This is the moving contact of a 160 A contactor pole, rocking on a pin on the shaft; 36,000 are needed a year. With the pin's axis as datum, its holder, a steel plate, is riveted on, by one 4 mm rivet, 7.5 mm below and 1.5 mm ahead, an M4 spring stud passes through 11 mm ahead, an M5 screw clamps the braid 14 mm behind, and the fixed contact is met 57 mm ahead and 53 mm below, with its face about 6° off the line to the pin. A nut on the shaft's arm reaches up to 14.4 mm below the pin, an M5 adjusting screw in this part rests on a pad 38 mm ahead and 29 mm below that slopes down at 60°, the arc chamber is 22 mm wide, and the spring's 134 N gives 19 N at the contact.

The part must carry current over the shaft's arm and then drop to the contact. I use copper bar section 16 x 5 mm, which leaves 3 mm to each chamber wall.

The rear length lies flat under the holder, its underside 12.5 mm below the pin and 1.9 mm above the nut. A 60° bend, starting 30 mm ahead, turns the front limb parallel to the pad, so the adjusting screw meets it squarely. The toe is bent back by 45°; its underside has a 10 mm radius and touches the flat contact along a line.

The weakest section is at the 6.5 mm stud hole: 160 / (9.5 x 5) = 3.4 A/mm², and 19 N at 62 mm gives about 30 MPa. The 5 mm thickness gives both M5 threads a full diameter of length.

A progressive die blanks and bends it. Drilling, tapping and 10 µm of silver follow.

CAD program (OpenSCAD, mm):

```openscad
// Finger. x runs forward from the pin's axis; z = 0 is the underside of the rear length, 12.5 mm below that axis.

$fn = 96;

RIVET_HOLE = 4.1;
FINGER_W = 16;
FINGER_T = 5;
FINGER_BEND = 5;
TAIL_U = -20;
HUMP_U = 30;
HUMP_ANGLE = 60;
FINGER_REACH = 40.5;
TOE_ANGLE = 45;
TOE_LENGTH = 5;
CORNER_R = 2.5;
BRAID_U = -14;
RIVET_U = 1.5;
STUD_U = 11;
REST_REACH = 14;
STUD_HOLE = 6.5;
THREAD_HOLE = 5;  // M5
eps = 0.01;

// Bend centres and directions in the side view (x, z)
outer = FINGER_BEND + FINGER_T;
limb_dir = [cos(HUMP_ANGLE), -sin(HUMP_ANGLE)];
limb_up = [sin(HUMP_ANGLE), cos(HUMP_ANGLE)];
toe_slope = HUMP_ANGLE - TOE_ANGLE;
toe_dir = [cos(toe_slope), -sin(toe_slope)];
toe_up = [sin(toe_slope), cos(toe_slope)];
hump_centre = [HUMP_U, -FINGER_BEND];
toe_centre = hump_centre + (FINGER_BEND + outer) * limb_up + FINGER_REACH * limb_dir;
toe_end = toe_centre - outer * toe_up + TOE_LENGTH * toe_dir;

function arc(centre, r, from, to, steps = 16) =
    [for (i = [0:steps]) let (a = from + (to - from) * i / steps) centre + r * [cos(a), sin(a)]];

module side_profile() {
    polygon(concat(
        [[TAIL_U, 0]],
        arc(hump_centre, FINGER_BEND, 90, 90 - HUMP_ANGLE),
        arc(toe_centre, outer, 270 - HUMP_ANGLE, 270 - toe_slope),
        [toe_end, toe_end + FINGER_T * toe_up],
        arc(toe_centre, FINGER_BEND, 270 - toe_slope, 270 - HUMP_ANGLE),
        arc(hump_centre, outer, 90 - HUMP_ANGLE, 90),
        [[TAIL_U, FINGER_T]]
    ));
}

// The finger's underside past the hump
module on_limb() {
    translate([HUMP_U, 0, -FINGER_BEND])
        rotate([0, HUMP_ANGLE, 0])
            translate([0, 0, FINGER_BEND])
                children();
}

// The finger's underside past the toe bend
module on_toe() {
    on_limb()
        translate([FINGER_REACH, 0, outer])
            rotate([0, -TOE_ANGLE, 0])
                translate([0, 0, -outer])
                    children();
}

module hole(u, d) {
    translate([u, 0, -eps])
        cylinder(d = d, h = FINGER_T + 2 * eps);
}

// Cuts the two rounded corners of an end that faces +x at x = 0
module corner_cutter() {
    for (side = [0, 1])
        mirror([0, side, 0])
            translate([-CORNER_R, FINGER_W / 2 - CORNER_R, -eps])
                linear_extrude(FINGER_T + 2 * eps)
                    difference() {
                        square(CORNER_R + eps);
                        circle(CORNER_R);
                    }
}

module finger() {
    difference() {
        rotate([90, 0, 0])
            linear_extrude(FINGER_W, center = true)
                side_profile();

        translate([TAIL_U, 0, 0])
            rotate([0, 0, 180])
                corner_cutter();
        on_toe()
            translate([TOE_LENGTH, 0, 0])
                corner_cutter();

        hole(STUD_U, STUD_HOLE);
        hole(BRAID_U, THREAD_HOLE);
        on_limb()
            hole(REST_REACH, THREAD_HOLE);
        hole(RIVET_U, RIVET_HOLE);
    }
}

finger();
```
